- Holds a clear acrylic dome on the front of an underwater camera housing.
- Dome: a half sphere 88 mm across, with a flat rim 106 mm across and 4 mm thick.
- Behind the rim: a metal flange, 142 mm across, with six M3 threads 8 mm deep on a 130 mm circle. Its face seal, a 3 mm cord from 92 to 98 mm diameter, stands 0.6 mm proud until the dome presses it down.
- Water pressure, up to 0.5 MPa, pushes the dome onto the seal. At the surface only this part does.
- Acrylic cracks under point loads and overtightened screws.
- The vehicle bumps into things nose first, so nothing should catch.
- The dome is removed for cleaning; 10 a year.

The danger is a keen hand on a hex key, so the screws must not be able to crush the acrylic. I turn a 106.5 mm recess into the back, 4.2 mm deep for the 4 mm rim. The ring then lands metal on metal on the flange, provided the rim is no thicker than 4.2 mm. A recess only as deep as the rim leaves nothing to spare: a rim 0.1 mm over size holds the ring off the flange, and the screws then clamp the acrylic. The extra 0.2 mm still squeezes the seal by 0.4 mm behind a 4 mm rim. What presses on the acrylic is the squeezed seal behind it, spread round the whole rim.

A lip 3.8 mm thick, with a bore of 89 mm, overlaps the rim by 8.5 mm and leaves 0.5 mm round the dome.

The ring is 142 mm across like the flange and 8 mm thick. Counterbores 3.2 mm deep hide the M3 heads, and 4.8 mm of metal remains beneath them. An M3 × 12 screw then has 7.2 mm of thread in the flange. Chamfers of 0.5 mm take off the sharp outside edges. The lip's back edge, at the 89 mm bore, rests on the acrylic close to the dome, where a square edge would dig in; it has the same 0.5 mm chamfer. It is 6061, turned from both sides, then drilled.

The part in FreeCAD (millimetres):

```python
"""Dome ring."""

import math
import FreeCAD as App
import Part
from FreeCAD import Vector

CLEAR = {2: 2.4, 2.5: 2.9, 3: 3.4, 4: 4.5, 5: 5.5}  # clearance holes, ISO 273
EDGE = 0.5  # chamfer


def polar(r, degrees):
    return r * math.cos(math.radians(degrees)), r * math.sin(math.radians(degrees))


UPPER_FLANGE = 142
UPPER_CIRCLE = 130
CAP_T = 8
CAP_SCREWS = 6
CAP_COUNTERBORE = (6, 3.2)
DOME_D = 88
DOME_RIM = (106, 4)
RING_BORE = DOME_D + 1
RING_RECESS = DOME_RIM[0] + 0.5
RECESS_DEPTH = DOME_RIM[1] + 0.2  # a rim slightly over size still lets the ring land on the flange


def section(*corners):
    """Half the section of a round piece, from corners (r, z)."""
    points = [Vector(r, 0, z) for r, z in corners]
    return Part.Face(Part.makePolygon(points + points[:1]))


def cap_screw_holes(circle):
    return [polar(circle / 2, 90 + 360 / CAP_SCREWS * k) for k in range(CAP_SCREWS)]


rim, bore, recess = UPPER_FLANGE / 2, RING_BORE / 2, RING_RECESS / 2
ring = section((recess + EDGE, 0), (rim - EDGE, 0), (rim, EDGE), (rim, CAP_T - EDGE), (rim - EDGE, CAP_T), (bore + EDGE, CAP_T), (bore, CAP_T - EDGE),
               (bore, RECESS_DEPTH + EDGE), (bore + EDGE, RECESS_DEPTH), (recess, RECESS_DEPTH), (recess, EDGE)).revolve(Vector(0, 0, 0), Vector(0, 0, 1), 360)

for x, y in cap_screw_holes(UPPER_CIRCLE):
    ring = ring.cut(Part.makeCylinder(CLEAR[3] / 2, CAP_T + 2, Vector(x, y, -1)))
    ring = ring.cut(Part.makeCylinder(CAP_COUNTERBORE[0] / 2, CAP_COUNTERBORE[1] + 1, Vector(x, y, CAP_T - CAP_COUNTERBORE[1])))

result = ring
Part.show(result)
```
